The palm closes this lever 19.7° forward to drive the pump of a vaccination syringe, up to 2,000 times a day. Taking the hinge axis as datum, the handle's lugs are 19.4 mm wide over their outer faces and 6 mm in radius; the hinge pin is 4.3 mm thick and ends in a 3.5 mm stud at the far side, and a spring leg presses backward with up to 42 N at 27 mm up and 24 mm back. A bearing block for the push rod, 19.2 mm wide, 8.8 mm high and 10 mm deep, must sit with its centre 74.8 mm up and its front face 18.6 mm back; it is pushed with 232 N when a hand grips with 300 N at 62 mm up, is pulled forward with 17 N on the return, and the rod's 14.4 mm wide trunnions slide up and down in it. We need 100,000 a year, fit for boiling.

A channel open to the front suits both hand and mould: a round back for the palm, two cheeks that straddle the lugs, and room inside for the spring leg. It is PA6-GF30, injection moulded, with 2.2 mm walls and drafted sides. The grip bends it with 300 × 14.5 / 76.5 × 62 = 3,530 N mm. The straight parts of the cheeks alone, 9.5 mm deep, would carry that at 53 MPa, and the round back adds to them. At the palm it is 28 mm wide.

The block drops into a nest from the open side. Two lips beside it are moulded upright, so they need no undercut, and are then heat-staked 1.6 mm over the block against the return pull. Ledges above and below the nest leave a gap in the middle for the rod; under a hard grip near the end of the stroke, the lower ones catch the trunnions' downward load.

One cheek has a 4.6 mm hole for the pin, the other a 3.7 mm hole for its stud.

CAD program (CadQuery, mm):

```python
"""Lever."""

from math import cos, radians, sin, tan
import cadquery as cq

DRAFT_ANGLE = 0.6
DRAFT = tan(radians(DRAFT_ANGLE))
LEVER = [(-8, 11, 3.6, 12.2), (2, 15.8, 6, 12.2), (12, 21.8, 7.2, 12.4), (26.5, 28.7, 8, 13), (46, 34, 8.4, 13.7), (62, 35, 8.8, 14),
         (78, 33.6, 8.8, 14), (90, 30.8, 8, 13.3), (99, 27.8, 6.8, 11.3), (106, 25, 5.6, 8), (110.5, 22.6, 4.8, 4)]
LEVER_EDGE = [(6.7, 23.5), (15, 46), (16.8, 68), (16.6, 85), (17.8, 99), (20.3, 107.5)]
LEVER_TIP = (23.6, 109.7)
LEVER_ROOM_TIP = [(104, 23.3, 4.4, 6.4), (106.8, 22, 3.6, 3.6)]
LEVER_WALL, CHEEK_R, LEDGE_T, LEDGE_Y, CREASE = 2.2, 6.3, 1.6, 4.7, 15
SEAT_FRONT = 18.6
SEAT_BACK = 28.6
SEAT_W = 19.2
SEAT_H = 8.8
SEAT_Z = 74.8
LIP_T, LIP_L, LIP_REACH = 1.6, 7, 1.6  # two lips are heat staked over the seat
PIN_Y = 12.3
PIN_HOLE = 4.6
PIN_END_HOLE = 3.7


def trough(z, crown, depth, half, mouth, crease=0):
    """A channel's section: an oval arc with its crown at x = crown, a crease, and drafted sides out to x = mouth."""
    spring, long = crown - depth, depth / (1 - sin(radians(crease)))
    wide = half + DRAFT * (spring - mouth)
    return (
        cq.Workplane("XY", origin=(0, 0, z))
        .moveTo(crown - long, 0)
        .ellipseArc(long, half / cos(radians(crease)), crease - 90, 90 - crease, startAtCurrent=False)
        .lineTo(mouth, wide)
        .lineTo(mouth, -wide)
        .close()
        .val()
    )


def channel(rows):
    """A solid lofted through the sections of a channel."""
    return cq.Workplane(obj=cq.Solid.makeLoft([trough(*row, -12, CREASE) for row in rows]))


def on_cheek(angle):
    """The point of the cheek's round at this angle."""
    return CHEEK_R * cos(radians(angle)), CHEEK_R * sin(radians(angle))


def lever_skin():
    """The lever's round back and flat cheeks, still solid."""
    below = (
        cq.Workplane("XZ")
        .moveTo(0, -CHEEK_R)
        .threePointArc(on_cheek(-65), on_cheek(-40))
        .lineTo(8.5, -0.5)
        .lineTo(40, 8)
        .lineTo(40, -20)
        .lineTo(0, -20)
        .close()
        .extrude(20, both=True)
    )
    return channel(LEVER).cut(below)


def lever_front():
    """All that lies in front of the lever's open edge."""
    return (
        cq.Workplane("XZ")
        .moveTo(0, -CHEEK_R)
        .threePointArc(on_cheek(209), on_cheek(148))
        .spline(LEVER_EDGE, includeCurrent=True)
        .tangentArcPoint(LEVER_TIP, relative=False)
        .lineTo(LEVER_TIP[0], 130)
        .lineTo(-30, 130)
        .lineTo(-30, -30)
        .lineTo(0, -30)
        .close()
        .extrude(40, both=True)
    )


def lever_room():
    """The lever's channel, with the rod seat's nest; under a hard grip its lower ledges take the rod's side load."""
    rows = [(z, back - 1.1 * LEVER_WALL, depth - 1.2, half - LEVER_WALL) for z, back, depth, half in LEVER[:-2]]
    length = 15
    growth = 2 * DRAFT * length
    seat_depth = SEAT_BACK - SEAT_FRONT
    seat = (
        cq.Workplane("YZ", origin=(SEAT_FRONT, 0, SEAT_Z))
        .rect(SEAT_W, SEAT_H + 0.05 + 2 * DRAFT * seat_depth)
        .extrude(seat_depth, taper=DRAFT_ANGLE)
    )
    nest = (
        cq.Workplane("ZY", origin=(SEAT_FRONT + length, 0, SEAT_Z))
        .pushPoints([(0, LEDGE_Y + 5), (0, -LEDGE_Y - 5)])
        .rect(SEAT_H + 2 * LEDGE_T + growth, 10 + growth)
        .extrude(length, taper=DRAFT_ANGLE)
        .cut(seat)
    )
    return channel(rows + LEVER_ROOM_TIP).cut(nest)


def lever_lips(reach):
    """The lips beside the nest, staked so far over the rod seat; with no reach they stand as moulded"""
    width = LIP_T + reach
    middle = SEAT_W / 2 + LIP_T - width / 2
    return (
        cq.Workplane("ZY", origin=(SEAT_FRONT, 0, SEAT_Z))
        .pushPoints([(0, middle), (0, -middle)])
        .rect(LIP_L, width)
        .extrude(LIP_T * (LIP_T + LIP_REACH) / width, taper=DRAFT_ANGLE)
    )


pin_hole = cq.Workplane("XZ").circle(PIN_HOLE / 2).extrude(PIN_Y + 1)
# the far cheek takes the pin's stud
pin_end_hole = cq.Workplane("ZX").circle(PIN_END_HOLE / 2).extrude(PIN_Y + 1)

result = (
    lever_skin()
    .cut(lever_room())
    .cut(lever_front())
    .union(lever_lips(LIP_REACH))
    .cut(pin_hole)
    .cut(pin_end_hole)
)
```
